On the lower end of a lid's pivot pin, a small hub is needed that holds and winds a torsion spring and limits the lid's lift to 1 mm; the chamber works in high vacuum and 100 are made a year. From the pin's shoulder as zero, the 3.47 mm pin end reaches 4.5 down, a fixed bush of 5 mm bore and 6.2 mm outside diameter ends 1 above, the body's underside lies 0.2 down with an 8.4 mm pocket in it, and a bench lies 4.7 down. The spring has a 6.6 mm bore, and its 0.5 mm tang points down to 4.2, standing 1 mm and 3.55 mm from the axis in two directions at right angles; it pulls with 13 N mm, must be adjustable from the side at assembly, and a fixed boss stands 6 mm from the axis.

The hub has to be turned to preload the spring and then locked, so it is a plain sleeve with a set screw. It is turned from 316, which outgasses little, and cross-drilled and tapped M2.

Its 3.5 mm bore slides on the pin up to the shoulder. The upper 1.4 mm is 6.2 mm across: it enters the spring's last turn and keeps it centred, and its top face meets the bush after 1 mm of lift.

The flange below is 10 mm across and 3.1 thick. Its radius clears the boss by 1 mm, and when the lid is up its top is still 0.2 mm under the body. A 0.7 mm through hole takes the tang, with almost 1 mm of metal outside it. The radial M2 hole sits at mid-flange, where the 3.25 mm wall hides a 3 mm screw.

The part in OpenSCAD (millimetres):

```openscad
// Spring hub. Its lower end is at z = 0; the pin's shoulder, the brief's zero, is at z = HUB_L.

$fn = 96;

BREAK = 0.2;
HUB_D = 10;
HUB_T = 3.1;
HUB_L = 4.5;
HUB_BORE = 3.5;
HUB_SCREW = 2;
ARBOR_D = 6.2;
COIL_R = 3.55;
COIL_TURNS = 10.5;
TANG_R = 1;
TANG_HOLE = 0.7;
eps = 0.01;

// Where the tang enters the hub: the end of the coil, then the bend ahead of it.
coil_angle = 360 * COIL_TURNS;
tang = COIL_R * [sin(coil_angle), -cos(coil_angle)]
     + TANG_R * [cos(coil_angle), sin(coil_angle)];

module body() {
    rotate_extrude()
        polygon([
            [HUB_BORE / 2, 0],
            [HUB_D / 2 - BREAK, 0],
            [HUB_D / 2, BREAK],
            [HUB_D / 2, HUB_T - BREAK],
            [HUB_D / 2 - BREAK, HUB_T],
            [ARBOR_D / 2, HUB_T],
            [ARBOR_D / 2, HUB_L - BREAK],
            [ARBOR_D / 2 - BREAK, HUB_L],
            [HUB_BORE / 2, HUB_L]
        ]);
}

module hub() {
    difference() {
        body();
        translate([tang.x, tang.y, -eps])
            cylinder(d = TANG_HOLE, h = HUB_L + 2 * eps);
        translate([0, 0, HUB_T / 2])
            rotate([0, 90, 0])
                cylinder(d = HUB_SCREW, h = HUB_D);
    }
}

hub();
```
